In a robot's roll drive, this gear is pressed on a gearbox shaft of 16.02 mm with a 5 mm key, 22 mm long from shoulder to end, and turns a 100-tooth spur wheel of module 1.5 at 105 mm centres. The wheel is split into two halves that together fill 20 mm of width, and springs press them on opposite flanks with 400 N; the peak torque at the wheel is 67 N m, reversing often. It runs in grease, and 40 are needed each year.

Centre distance and module settle the tooth count: 2 × 105 / 1.5 − 100 = 40. The teeth are 20 mm wide, so they meet both halves of the wheel.

Only one half carries the drive, on 10 mm of width. Its load is 67 / 0.075 = 893 N, plus the springs' 400 N, so about 1,290 N. With a form factor of 2.4, the root stress is 1,290 / (10 × 1.5) × 2.4 = 206 MPa. Reversing load and constant flank contact call for hardened teeth, hence 42CrMo4.

The blank is a plain disc of 63 mm without a hub. It fits the 22 mm shaft with 2 mm to spare, and plain end faces let several blanks be hobbed in a stack. The bore is broached for the key, then ground after hardening, so that the teeth run true on the shaft. It is ground to 16.00 mm, 0.02 mm under the shaft: this press alone holds the gear endways, so the bore must not be opened to a sliding fit. Each tooth is cut 0.1 mm thin for running clearance.

The model, in CadQuery:

```python
"""J4 pinion."""

import math
import cadquery as cq

LEAD_IN = 0.5
GEARHEAD_4 = dict(out=16, key=5)
GEARS_4 = dict(module=1.5, pinion=40, face=20)
BACKLASH = 0.1


def polar(r, degrees):
    return r * math.cos(math.radians(degrees)), r * math.sin(math.radians(degrees))


def keyway_top(d, key):
    return round(d / 2 + 0.42 * key, 1)


def teeth(body, module, count, face):
    """Cuts involute teeth in a blank, one of them on +x."""
    pitch = module * count / 2
    base, root, tip = pitch * math.cos(math.radians(20)), pitch - 1.25 * module, pitch + 1.1 * module

    def involute(r):
        a = math.acos(min(base / r, 1))
        return math.degrees(math.tan(a) - a)

    def half_gap(r):
        return 90 / count + math.degrees(BACKLASH / 2 / pitch) - involute(pitch) + involute(r)

    start = max(base, root)
    middle = (start + tip) / 2 - 0.2 * module
    gap = (
        cq.Workplane("XY")
        .moveTo(*polar(start, -half_gap(start)))
        .threePointArc(polar(middle, -half_gap(middle)), polar(tip, -half_gap(tip)))
        .lineTo(*polar(tip, half_gap(tip)))
        .threePointArc(polar(middle, half_gap(middle)), polar(start, half_gap(start)))
    )
    if root < base:
        gap = gap.lineTo(*polar(root, half_gap(root))).lineTo(*polar(root, -half_gap(root)))
    gap = gap.close().extrude(face).val()
    gaps = (
        cq.Workplane("XY")
        .polarArray(0, 180 / count, 360, count)
        .eachpoint(lambda place: gap.moved(place))
    )
    return body.cut(gaps)


module, pinion, face = GEARS_4["module"], GEARS_4["pinion"], GEARS_4["face"]
d = GEARHEAD_4["out"]
key = GEARHEAD_4["key"]

gear = (
    cq.Workplane("XY")
    .circle(module * (pinion + 2) / 2)
    .circle(d / 2)
    .extrude(face)
    .faces("<Z or >Z")
    .edges()
    .chamfer(LEAD_IN)
)
gear = gear.cut(cq.Workplane("XY").box(keyway_top(d, key), key, face, centered=(False, True, False)))
gear = teeth(gear, module, pinion, face)

result = gear
```
